Design the rear body of a servo motor; stations run back from its front joint. It fits an 88.94 mm spigot, 3.8 mm long, and is pulled on by eight M5 screws at (±28.3, ±40.7) and (±40.7, ±28.3) mm from the axis, which stand 11.2 mm into it. It holds a 32 × 7 mm bearing from 4 mm and a 1 mm wave washer behind it. Around that sits a brake, 46 mm bore and 70 mm outside, its back at 15.5 mm plus a 0.5 mm shim, with four M4 threads on a 59 mm circle. A 37 mm encoder starts at 14 mm; its ears rest at 21 mm, with two M3 on a 50 mm circle. Two sockets, 25.5 mm square with M2.5 on a 19.8 mm square, point upward. Their wires end in four plugs, up to 10 mm wide. Three are pushed in from behind, into headers above the brake whose mouths lie at 15.5 mm; with their latches they reach 42 mm from the axis, and 22 mm to either side. The fourth goes down into the encoder's header. An 82.4 mm lead guard reaches 8 mm into the housing, around the brake. A cover closes the rear last. A key must pass to M8 screws at 45° on a 110 mm circle. Brake torque is 6 Nm. Water sprays outside; the spigot and both sockets bring their own O-rings. The motor runs on 400 V, and its earth lead ends in an M4 ring terminal that is screwed to bare metal inside this housing. 300 a year.

Bearing, brake and encoder all hang on one 5 mm bulkhead. A 46 mm boss reaches forward from it and holds the bearing inside and the brake outside, so the two share the same length. The encoder sits in the bulkhead's rear.

I mill it from 6061 plate in three set-ups; 300 a year don't repay a casting tool. It is 33 mm long and 93 mm wide, with a block that rises to 62 mm above the axis for the sockets. Under each socket a 14 mm shaft lets a wired plug drop into a 45 mm wide bay. The bay is open to the rear, so each plug is pushed home in sight.

The rear opening has two steps: the cover stops on bare metal, and a gasket lies 0.8 mm deeper. The corners are cut back, which lets a key reach the motor's mounting screws. Seats are masked when it is painted.

CAD program (FreeCAD, mm):

```python
"""Rear housing. z runs rearward and y up, with the motor's axis on z; the front joint lies at z = 54, so a station in the brief is z - 54."""

import FreeCAD as App
import Part
from FreeCAD import Vector
import math

SQUARE = 93
HALF = SQUARE / 2
REAR_AT = 54
BLOCK_AT = 60
MOTOR_L = 87
TIE = (28.3, 40.7)
TIES = [(sx * a, sy * b) for a, b in (TIE, TIE[::-1]) for sx in (1, -1) for sy in (1, -1)]
SCALLOP_R, SCALLOP_W, SCALLOP_ARC = HALF - 0.1, 5, 18.4  # its ends run out at a cutter's radius
REAR_SCALLOP_TO = 74.5
NOTCH, NOTCH_R, EDGE_R = 32.5, 7.5, 3
BLOCK_TOP, BLOCK_SIDE, BLOCK_UNDER, BLOCK_ROOT = 62, -39.3, 48.5, 44
SOCKET_AT, SIGNAL_Y, POWER_Y = 73.5, 13.3, -19.1
SOCKET_SCREWS = 19.8
SPIGOT_D = 89
SPIGOT_L = 3.8
RECESS_L = SPIGOT_L + 0.2
REAR_BEARING_D = 32
BEARING_W = 7
REAR_BEARING_AT = 58
BOSS_D = 46
BRAKE_ROOM_D = 83
BULKHEAD_AT, BULKHEAD_BACK = 70, 75
WAVE_GAP, BOSS_BORE = 1, 27
ENCODER_AT = 68
ENCODER_D = 37
REAR_ROOM_D = 72
NECK_R = 12
COVER_T = 3
GASKET_GAP = 0.8
BAY_W, BAY_FLOOR, BAY_ROOF, BAY_R, BAY_AT = 45, 28, 43.5, 5.5, 66  # the plugs lie in a bay under the sockets, open to the rear
COVER_STOP = MOTOR_L - COVER_T  # the cover bears on a bare land, which earths it and holds the gasket's squeeze to a fifth
COVER_SEAT = COVER_STOP - GASKET_GAP
GASKET_LAP = 6.5
COVER_LAP = 8
WIRE_SHAFT_D = 14
WIRE_SHAFT_FLOOR = 29
EARTH = (-28, 0)
CLEARANCE = {2.5: 2.9, 3: 3.4, 4: 4.5, 5: 5.5}
COUNTERSINK = 2.24  # head of ISO 10642, in diameters
TIE_TAP = 12.5
TIE_DRILL = 14.5
COVER_TAP, COVER_DRILL, SOCKET_TAP, SOCKET_DRILL = 7.5, 9.5, 6.5, 8.5


def polar(r, angle):
    return r * math.cos(math.radians(angle)), r * math.sin(math.radians(angle))


def bolt_circle(r, count, start=0):
    return [polar(r, start + 360 * k / count) for k in range(count)]


def square_of(side):
    return [(sx * side / 2, sy * side / 2) for sx, sy in ((1, 1), (-1, 1), (-1, -1), (1, -1))]


BRAKE_HOLES = bolt_circle(29.5, 4, 45)
ENCODER_HOLES = bolt_circle(25, 2, 90)
COVER_HOLES = [(0, BAY_ROOF + 3.5), *[polar(REAR_ROOM_D / 2 + 3.5, angle) for angle in (135, 200, 270, 340, 45)]]


def line(x1, y1, x2, y2):
    return Part.LineSegment(Vector(x1, y1, 0), Vector(x2, y2, 0)).toShape()


def arc(x, y, r, start, end):
    """An arc about (x, y) from one angle to another."""
    points = [Vector(x, y, 0) + Vector(*polar(r, angle), 0) for angle in (start, (start + end) / 2, end)]
    return Part.Arc(*points).toShape()


def prism(face, z_from, z_to):
    return face.translated(Vector(0, 0, z_from)).extrude(Vector(0, 0, z_to - z_from))


def half_section(*outlines):
    """The face to revolve about z."""
    points = [Vector(d / 2, 0, z) for outline in outlines for d, z in outline]
    return Part.Face(Part.makePolygon(points + points[:1]))


def core(outline):
    """Closes an outline along the axis."""
    return [(0, outline[-1][1]), (0, outline[0][1])]


def turned(section):
    return section.revolve(Vector(0, 0, 0), Vector(0, 0, 1), 360)


def rounded_outline(corners):
    """A face from (x, y, radius) corners."""
    bends = []
    for k, (x, y, r) in enumerate(corners):
        corner = Vector(x, y, 0)
        before = (Vector(*corners[k - 1][:2], 0) - corner).normalize()
        after = (Vector(*corners[(k + 1) % len(corners)][:2], 0) - corner).normalize()
        half_angle = before.getAngle(after) / 2
        reach = r / math.tan(half_angle)
        middle = (before + after).normalize() * (r / math.sin(half_angle) - r)
        bends.append((corner + before * reach, corner + middle, corner + after * reach))
    edges = []
    for k, bend in enumerate(bends):
        edges.append(Part.LineSegment(bends[k - 1][2], bend[0]).toShape())
        edges.append(Part.Arc(*bend).toShape())
    return Part.Face(Part.Wire(edges))


def scallop(side):
    """The shallow scallop in one side of the motor."""
    start, end = side - SCALLOP_ARC / 2, side + SCALLOP_ARC / 2
    middle = SCALLOP_R + SCALLOP_W / 2
    return Part.Face(Part.Wire([
        arc(0, 0, SCALLOP_R + SCALLOP_W, start, end),
        arc(*polar(middle, end), SCALLOP_W / 2, end, end + 180),
        arc(0, 0, SCALLOP_R, end, start),
        arc(*polar(middle, start), SCALLOP_W / 2, start + 180, start + 360)]))


REAR_BASE = [(-NOTCH, NOTCH, NOTCH_R), (-HALF, NOTCH, EDGE_R), (-HALF, -NOTCH, EDGE_R), (-NOTCH, -NOTCH, NOTCH_R),
             (-NOTCH, -HALF, EDGE_R), (NOTCH, -HALF, EDGE_R), (NOTCH, -NOTCH, NOTCH_R), (HALF, -NOTCH, EDGE_R),
             (HALF, NOTCH, EDGE_R), (NOTCH, NOTCH, NOTCH_R)]
REAR_BODY = [*REAR_BASE, (NOTCH, HALF, EDGE_R), (-NOTCH, HALF, EDGE_R)]
REAR_BLOCK = [*REAR_BASE, (NOTCH, BLOCK_TOP, EDGE_R), (BLOCK_SIDE, BLOCK_TOP, EDGE_R), (BLOCK_SIDE, BLOCK_UNDER, 1),
              (-NOTCH, BLOCK_ROOT, 5.5)]
BLOCK_FACE = App.Placement(Vector(0, BLOCK_TOP, SOCKET_AT),
                           App.Rotation(Vector(0, 0, 1), Vector(1, 0, 0), Vector(0, 1, 0), "ZXY"))


def room_outline(lap=0):
    """The round rear room with the plug bay above it, grown by lap all round."""
    room_r, side, roof = REAR_ROOM_D / 2 + lap, BAY_W / 2 + lap, BAY_ROOF + lap
    corner_x, corner_y, corner_r = BAY_W / 2 - BAY_R, BAY_ROOF - BAY_R, BAY_R + lap
    # the necks are tangent to the room and to the sides of the bay
    neck_x, neck_r = BAY_W / 2 + NECK_R, NECK_R - lap
    neck_y = math.sqrt((REAR_ROOM_D / 2 + NECK_R) ** 2 - neck_x ** 2)
    lean = math.degrees(math.atan2(neck_y, neck_x))
    return Part.Face(Part.Wire([
        arc(0, 0, room_r, 180 - lean, 360 + lean),
        arc(neck_x, neck_y, neck_r, 180 + lean, 180),
        line(side, neck_y, side, corner_y),
        arc(corner_x, corner_y, corner_r, 0, 90),
        line(corner_x, roof, -corner_x, roof),
        arc(-corner_x, corner_y, corner_r, 90, 180),
        line(-side, corner_y, -side, neck_y),
        arc(-neck_x, neck_y, neck_r, 0, -lean)]))


def bay_outline():
    return rounded_outline([(-BAY_W / 2, BAY_FLOOR, BAY_R), (BAY_W / 2, BAY_FLOOR, BAY_R),
                            (BAY_W / 2, BAY_ROOF, BAY_R), (-BAY_W / 2, BAY_ROOF, BAY_R)])


def on_face(z, spots, up=True):
    """Places on a face at z that looks toward +z, or toward -z."""
    return [App.Placement(Vector(x, y, z), App.Rotation(Vector(1, 0, 0), 0 if up else 180)) for x, y in spots]


def placed(shape, places):
    return [shape.transformed(place.toMatrix()) for place in places]


def blind_hole(d, depth, pilot_d, pilot_depth):
    """What a drill leaves below z = 0, with its point; a tapped hole is d wide to depth, and then its pilot."""
    steps = [(d, 0), (d, -depth), (pilot_d, -depth), (pilot_d, -pilot_depth)]
    return turned(half_section(steps, [(0, -pilot_depth - pilot_d / 2 * math.tan(math.radians(20))), (0, 0)]))


wave_seat = REAR_BEARING_AT + BEARING_W + WAVE_GAP
inside = [  # from the front: spigot recess, brake room, bearing boss, encoder seat
    (SPIGOT_D + 0.8, REAR_AT), (SPIGOT_D, REAR_AT + 0.4), (SPIGOT_D, REAR_AT + RECESS_L), (BRAKE_ROOM_D, REAR_AT + RECESS_L),
    (BRAKE_ROOM_D, BULKHEAD_AT), (BOSS_D, BULKHEAD_AT), (BOSS_D, REAR_BEARING_AT + 0.4), (BOSS_D - 0.8, REAR_BEARING_AT),
    (REAR_BEARING_D + 0.8, REAR_BEARING_AT), (REAR_BEARING_D, REAR_BEARING_AT + 0.4), (REAR_BEARING_D, wave_seat),
    (BOSS_BORE, wave_seat), (BOSS_BORE, ENCODER_AT), (ENCODER_D, ENCODER_AT), (ENCODER_D, BULKHEAD_BACK - 0.4),
    (ENCODER_D + 0.8, BULKHEAD_BACK)]
tie_hole = blind_hole(5, TIE_TAP, 4.2, TIE_DRILL)
cover_hole = blind_hole(3, COVER_TAP, 2.5, COVER_DRILL)
socket_hole = blind_hole(2.5, SOCKET_TAP, 2.05, SOCKET_DRILL)
bulkhead = BULKHEAD_BACK - BULKHEAD_AT
head_d = 4 * COUNTERSINK
countersunk = [(head_d, 0), (CLEARANCE[4], -(head_d - CLEARANCE[4]) / 2), (CLEARANCE[4], -bulkhead)]
brake_hole = turned(half_section(countersunk, core(countersunk)))

housing = prism(rounded_outline(REAR_BODY), REAR_AT, BLOCK_AT)
housing = housing.fuse(prism(rounded_outline(REAR_BLOCK), BLOCK_AT, MOTOR_L)).removeSplitter()
for side, scallop_to in ((0, REAR_SCALLOP_TO), (180, REAR_SCALLOP_TO), (270, REAR_SCALLOP_TO), (90, BLOCK_AT)):
    housing = housing.cut(prism(scallop(side), REAR_AT, scallop_to))
for lap, floor_at in ((COVER_LAP, COVER_STOP), (GASKET_LAP, COVER_SEAT), (0, BULKHEAD_BACK)):
    housing = housing.cut(prism(room_outline(lap), floor_at, MOTOR_L))
housing = housing.removeSplitter()
rear_face = [f for f in housing.Faces if f.BoundBox.ZMin > MOTOR_L - 0.01][0]
mouth = [w for w in rear_face.Wires if not w.isSame(rear_face.OuterWire)][0]
housing = housing.makeChamfer(0.4, mouth.Edges)
housing = housing.cut(prism(bay_outline(), BAY_AT, BULKHEAD_BACK))
housing = housing.cut(turned(half_section(inside, core(inside))))

holes = placed(tie_hole, on_face(REAR_AT, TIES, up=False))
holes += placed(cover_hole, on_face(COVER_SEAT, COVER_HOLES))
holes += placed(brake_hole, on_face(BULKHEAD_BACK, BRAKE_HOLES))
for size, spots in ((3, ENCODER_HOLES), (4, [EARTH])):
    for x, y in spots:
        holes.append(Part.makeCylinder(size / 2, bulkhead, Vector(x, y, BULKHEAD_AT)))
for socket_y in (SIGNAL_Y, POWER_Y):
    holes.append(Part.makeCylinder(WIRE_SHAFT_D / 2, BLOCK_TOP - WIRE_SHAFT_FLOOR,
                                   BLOCK_FACE.multVec(Vector(0, socket_y, 0)), Vector(0, -1, 0)))
    holes += placed(socket_hole, [BLOCK_FACE * App.Placement(Vector(x, socket_y + y, 0), App.Rotation())
                                  for x, y in square_of(SOCKET_SCREWS)])
for hole in holes:
    housing = housing.cut(hole)

result = housing.removeSplitter()
Part.show(result)
```
